This part carries the shoulder motor of a robot and closes the oil room of its reducer. Take the reducer's flange face as datum, with the motor side positive. The reducer's body, 353 mm across with an O-ring, stands 15 mm out of that face. Twenty-four M12 screws on a 374 mm circle pass through this part and the flange into the frame, with about 70 kN each. The flange lies in a 395 mm recess whose rim is at +20 mm; the part must press on the reducer, never on the rim. The motor's face belongs at +47 mm: 130 mm spigot, four M10 on a 130 mm square, 25 kg, 80 N m at peak, with a 41 mm gear shaft through the middle. The oil needs two M16×1.5 plugs. Yearly need: 1,200.

The clamp force chooses the material. Under a 20 mm washer, 70 kN presses with about 410 MPa, which would crush cast aluminium. Ductile iron bears it. I sand cast the plate over one core, mill both sides and zinc plate it.

A neck of 394.4 mm enters the recess, and its shoulder stops at +21 mm, 1 mm short of the rim, so all the clamping goes into the reducer. A 353 mm bore, 16 mm deep, centres the plate on the reducer's body and gives the O-ring its seat.

Inside the ring of screws the wall is mostly 11 to 12 mm. Four ribs on the diagonals stiffen it. They widen to 24 mm at the motor screws, so the M10 threads end blind in solid iron and the oil stays in. The hole for the gear shaft is about 63 mm. Both oil plugs sit on milled spot faces.

CAD program (FreeCAD, mm):

```python
"""Motor plate. Y points to the motor side, and the reducer's flange face, the datum, lies at Y = 125."""

import math
import FreeCAD as App
import Part
from FreeCAD import Vector

O = Vector(0, 0, 0)
X = Vector(1, 0, 0)
Y = Vector(0, 1, 0)
TIP = 0.36  # of the drill, in radii


def polar(r, angle):
    return r * math.cos(math.radians(angle)), r * math.sin(math.radians(angle))


def around(count, first=0):
    return [first + 360 * k / count for k in range(count)]


def spots(level, places):
    return [Vector(x, level, z) for x, z in places]


def ring(level, pcd, angles):
    return spots(level, [polar(pcd / 2, a) for a in angles])


def square(level, pitch):
    return ring(level, pitch * math.sqrt(2), around(4, 45))


STOCK = 4
LEAD_IN = 0.8
MAIN_PITCH, MAIN_SPIGOT = 130, 130  # the shoulder motor
RV2_FLANGE_D, RV2_BODY_D, RV2_BACK = 395, 353, 15
RV2_CASE_PCD, RV2_CASE_N, RV2_CLEAR = 374, 24, 13.5
PLUG_M, PLUG_SEAT, SPOT = 16, 26, 1.5  # oil plugs DIN 908, and how deep their spot faces lie under the cast skin
CHEEK_OUT = 145
PLATE_2_Y = 165
MOTOR_2_Y = 172
RV2_Y = 125


def neighbours(outline):
    return zip(outline[-1:] + outline[:-1], outline, outline[1:] + outline[:1])


def corners(outline):
    """Each corner (u, v, radius) of an outline as the start, middle and end of its arc."""
    out = []
    for before, (u, v, *r), after in neighbours(outline):
        here = Vector(u, v, 0)
        if not r:
            out.append([here])
            continue
        a = (Vector(before[0], before[1], 0) - here).normalize()
        b = (Vector(after[0], after[1], 0) - here).normalize()
        half = a.getAngle(b) / 2
        run = r[0] / math.tan(half)
        out.append([here + a * run, here + (a + b).normalize() * (r[0] / math.sin(half) - r[0]), here + b * run])
    return out


def rim(outline):
    """A closed outline of lines and tangent arcs."""
    edges, arcs = [], corners(outline)
    for arc, following in zip(arcs, arcs[1:] + arcs[:1]):
        if len(arc) == 3:
            edges.append(Part.Arc(*arc).toShape())
        edges.append(Part.LineSegment(arc[-1], following[0]).toShape())
    return Part.Wire(edges)


def inset(outline, d):
    """An anticlockwise outline moved inwards by d, with its arcs kept concentric."""
    out = []
    for before, (u, v, *r), after in neighbours(outline):
        here = Vector(u, v, 0)
        a = (here - Vector(before[0], before[1], 0)).normalize()
        b = (Vector(after[0], after[1], 0) - here).normalize()
        k = d / (1 + a.dot(b))
        turn = math.copysign(1, a.cross(b).z)
        out.append((u - (a.y + b.y) * k, v + (a.x + b.x) * k, *[radius - turn * d for radius in r]))
    return out


def turned(profile):
    """A half section (radius, level, corner radius) revolved about the Y axis."""
    return Part.Face(rim(profile)).revolve(O, Y, 360)


def drilled(places, d, deep, out=Y):
    return [Part.makeCylinder(d / 2, deep, at, out) for at in places]


PLATE_PLUGS = [polar(148, a) for a in (90, 300)]


def motor_plate_outside():
    """Of iron, as the reducer's screws clamp through it."""
    plate = turned([(0, RV2_Y - STOCK), (202, RV2_Y - STOCK), (200, PLATE_2_Y + STOCK, 2), (0, PLATE_2_Y + STOCK)])
    height = MOTOR_2_Y + STOCK - PLATE_2_Y
    boss = Part.makeCone(120, 120 - height * math.tan(math.radians(20)), height, Y * PLATE_2_Y, Y)
    return plate.fuse(boss).removeSplitter()


def motor_plate_room():
    floor, crest = PLATE_2_Y - 8, RV2_Y + RV2_BACK + 2
    room = turned([(0, RV2_Y - STOCK), (173, RV2_Y - STOCK), (172, floor, 4), (112, floor), (104, floor + 4), (32, floor + 4), (30, MOTOR_2_Y + STOCK), (0, MOTOR_2_Y + STOCK)])

    # ribs
    outline = [(78, -12, 11), (104, -12, 20), (124, -6, 20), (185, -6), (185, 6), (124, 6, 20), (104, 12, 20), (78, 12, 11)]
    height = floor + 5 - crest
    foot = rim(outline)
    top = rim(inset(outline, height * math.tan(math.radians(3))))
    top.translate(Vector(0, 0, height))
    rib = Part.makeLoft([foot, top], True, True)
    rib.rotate(O, X, 90)
    rib.translate(Y * (floor + 5))
    return room.cut([rib.rotated(O, Y, a) for a in around(4, 45)])


# reducer face
cuts = [Part.makeCylinder(410 / 2, STOCK, Y * RV2_Y, -Y)]

# reducer pilot
r, level = RV2_BODY_D / 2, RV2_Y + RV2_BACK + 1
cuts.append(turned([(0, level), (r, level), (r, RV2_Y + LEAD_IN), (r + LEAD_IN, RV2_Y), (0, RV2_Y)]))

# neck
r, level = (RV2_FLANGE_D - 0.6) / 2, CHEEK_OUT + 1
cuts.append(turned([(r, level), (440 / 2, level), (440 / 2, RV2_Y), (r - LEAD_IN, RV2_Y), (r, RV2_Y + LEAD_IN)]))

# reducer screws
cuts += drilled(ring(RV2_Y - 2, RV2_CASE_PCD, around(RV2_CASE_N)), RV2_CLEAR, PLATE_2_Y - RV2_Y + 5)

# motor face
cuts.append(Part.makeCylinder(244 / 2, STOCK, Y * MOTOR_2_Y, Y))

# motor spigot
r, level = MAIN_SPIGOT / 2, MOTOR_2_Y - 6
cuts.append(turned([(0, level), (r, level), (r, MOTOR_2_Y - LEAD_IN), (r + LEAD_IN, MOTOR_2_Y), (0, MOTOR_2_Y)]))

# screw seats
cuts += drilled(ring(PLATE_2_Y, RV2_CASE_PCD, around(RV2_CASE_N)), 21, STOCK)

# motor screws
r, core = 10 / 2, 8.5 / 2
tapped = turned([(0, 2), (r, 2), (r, -20), (core, -20), (core, -25), (0, -25 - TIP * core)])
cuts += [tapped.translated(at) for at in square(MOTOR_2_Y, MAIN_PITCH)]

# oil plugs, each on a spot face for its sealing ring
seat = PLATE_2_Y + STOCK - SPOT
cuts += drilled(spots(seat, PLATE_PLUGS), PLUG_SEAT, SPOT + 1)
cuts += drilled(spots(seat + 2, PLATE_PLUGS), PLUG_M, 14 + 2, -Y)

outside = motor_plate_outside()
room = motor_plate_room()

result = outside.cut(room).cut(cuts).removeSplitter()
Part.show(result)
```
